A gauge needle is pushed through this seal into a pressurised valve, and the seal must close again when the needle is drawn. Datum: the outer end of its chamber.

- Chamber: brass, 7 mm in diameter and 16 mm long, with flat ends. Each end has a central 3.5 mm hole; the inner one leads to the water.
- Needle: 1/8 in (3.2 mm), blunt, pushed right through from the outer end.
- The seal goes in from the inner end, before a bush closes it.
- With the needle in, seal and needle together must leave at least a tenth of the chamber free.
- Water at up to 20.7 bar and -20 to 121 °C, with antifreeze.
- It must stay tight after repeated probing.
- Each valve has two: 40,000 a year.

EPDM withstands hot water and antifreeze and recovers well, so the core is compression moulded in it and slit afterwards with a blade. A moulded hole would not close.

The sealing band is 8 mm in diameter in a 7 mm chamber. That 12.5% squeeze seals the outside and presses the 3 mm wide slit shut. The band is only 4 mm long. Below it the core tapers from 6 to 5 mm, which leaves the rubber somewhere to go when the needle enters. Core (391 mm³) and needle (127 mm³) fill 84% of the 616 mm³ chamber.

A dimple in each end, 3 mm at the mouth and 1.3 mm at the floor, leads the needle to the slit. Between the dimples 4 mm of solid rubber does the closing. The core is 12 mm long and rests on the outer end, where the pressure pushes it. How many probings it survives must be tested.

The model, in OpenSCAD:

```openscad
// Port core. Slit from dimple to dimple; its squeeze in the port keeps the slit shut.
// Origin: the middle of its inner end, with +Z outward. Its outer end, at z = 12, rests on the brief's datum.

$fn = 96;
eps = 0.01;

// core and needle fill 84% of the chamber
CORE_D = 8;
CORE_L = 12;
CORE_BAND = 4;
CORE_TAIL_D = 5;

DIMPLE = [3, 1.3, 1.5];  // both dimples' mouth and floor, and the outer one's depth; the inner one is 6.5 deep
SLIT = [3, 0.05];

mouth = DIMPLE[0];
floor = DIMPLE[1];
depth = DIMPLE[2];
band = CORE_L - 1 - CORE_BAND;

module core() {
    rotate_extrude()
        polygon([
            [0, band - 0.5],
            [floor / 2, band - 0.5],
            [mouth / 2, 0],
            [CORE_TAIL_D / 2, 0],
            [CORE_D / 2 - 1, band - 1],
            [CORE_D / 2, band],
            [CORE_D / 2, CORE_L - 1],
            [CORE_D / 2 - 1, CORE_L],
            [mouth / 2, CORE_L],
            [floor / 2, CORE_L - depth],
            [0, CORE_L - depth],
        ]);
}

module slit() {
    translate([-SLIT[0] / 2, -SLIT[1] / 2, -eps])
        cube([SLIT[0], SLIT[1], CORE_L + 2 * eps]);
}

difference() {
    core();
    slit();
}
```
